A servo reads its output angle with a chip that lies 15.1 mm below the end of the output shaft, on the shaft's axis. Needed is a part that hangs a disc magnet, 4 mm across and 2 thick, from the shaft, with 1.5 mm of air over the chip, and turns with it without slip at up to 77 rpm. The shaft's end has a 3.4 mm round socket, 3.05 over a flat and 4.2 deep. When gears are changed, the shaft lifts out upward with this part and the magnet on it, through a hole of 8.9 mm. It carries no load to speak of. Quantity: 20,000 a year.

With 15.1 mm to the chip and 1.5 of air, the magnet's face must hang 13.6 mm below the shaft. Nothing loads the part and it must not disturb the magnet's field, so it is a plain PA6 moulding.

A peg 4 mm long, 0.012 mm smaller than the socket all round, is bonded in. Its flat keeps the magnet's angle even if the bond creeps. A flange of 5.8 mm stops against the shaft's end and sets the height, so the depth of glue in the socket doesn't matter.

The stem between is only 3.4 mm thick, which saves plastic and cools sooner than a full 5.8 mm would. It is still four times as thick as the cup's wall of 0.85 mm, so it may sink a little or hold a small void; with no load on it, that does no harm. At its foot a cup, also 5.8 mm across, holds the magnet in a seat of 4.1 mm, 1.4 deep, with room for adhesive. Cup and flange pass the 8.9 mm hole with 1.5 mm to spare all round. Since both are wider than the stem, the mould parts along the axis.

The model, in build123d:

```python
"""Magnet carrier. The magnet's face is z = 0. The carrier is bonded into the output gear, and lifts out with it through the lower bearing's seat."""

import math
from build123d import *

EDGE_R = 0.2
LOW_SEAM = 2.3
LEAD_IN = 0.3
FINE_LEAD_IN = 0.1
LOWER_BEARING_Z = 19.3
SHAFT_END = LOWER_BEARING_Z - LEAD_IN
KEY_D, KEY_FLAT, KEY_L = 3.4, 3.05, 4  # the flatted socket of the magnet carrier
BOND_GAP = 0.012
BOARD_T = 0.8
BOARD_TOP = LOW_SEAM + BOARD_T
MAGNET_D, MAGNET_H, MAGNET_PROUD, GLUE_GAP = 4, 2, 0.6, 0.05
CARRIER_CUP_D, CARRIER_CUP_H, CARRIER_FLANGE_T = 5.8, 2.9, 1
CHIP_H, AIR_GAP = 0.8, 1.5  # the chip works in 20 to 100 mT
MAGNET_Z = BOARD_TOP + CHIP_H + AIR_GAP


def level(z):
    return Plane.XY.offset(z)


def top_edges(shape):
    return shape.faces().sort_by(Axis.Z)[-1].edges()


def flatted(diameter, across, gap=0):
    """A round with a flat on +x, and a gap all round it."""
    with BuildSketch(mode=Mode.PRIVATE) as shaft:
        Circle(diameter / 2 + gap)
        with Locations((across - diameter / 2 + gap, 0)):
            Rectangle(diameter, 2 * diameter, align=(Align.MIN, Align.CENTER), mode=Mode.SUBTRACT)
    return shaft.sketch


def turned(*corners):
    """A body of revolution about z through (radius, z) corners."""
    with BuildPart(mode=Mode.PRIVATE) as body:
        with BuildSketch(Plane.XZ):
            Polygon(*corners, align=None)
        revolve(axis=Axis.Z)
    return body.part


def seat(diameter, mouth, bottom, lead=FINE_LEAD_IN):
    """The room of a straight seat with a lead-in at its mouth."""
    way = math.copysign(lead, bottom - mouth)
    return turned((0, mouth), (diameter / 2 + lead, mouth), (diameter / 2, mouth + way), (diameter / 2, bottom), (0, bottom))


cup, stem, shoulder = CARRIER_CUP_D / 2, KEY_D / 2, SHAFT_END - MAGNET_Z
with BuildPart() as carrier:
    with BuildSketch(level(shoulder)):
        add(flatted(KEY_D, KEY_FLAT, -BOND_GAP))
    extrude(amount=KEY_L)
    chamfer(top_edges(carrier), EDGE_R)
    add(turned((0, MAGNET_PROUD), (cup, MAGNET_PROUD), (cup, CARRIER_CUP_H - EDGE_R), (stem, CARRIER_CUP_H + 2 * LEAD_IN),
               (stem, shoulder - CARRIER_FLANGE_T - 2 * LEAD_IN), (cup, shoulder - CARRIER_FLANGE_T), (cup, shoulder), (0, shoulder)))
    add(seat(MAGNET_D + 2 * GLUE_GAP, MAGNET_PROUD, MAGNET_H), mode=Mode.SUBTRACT)

result = carrier.part
```
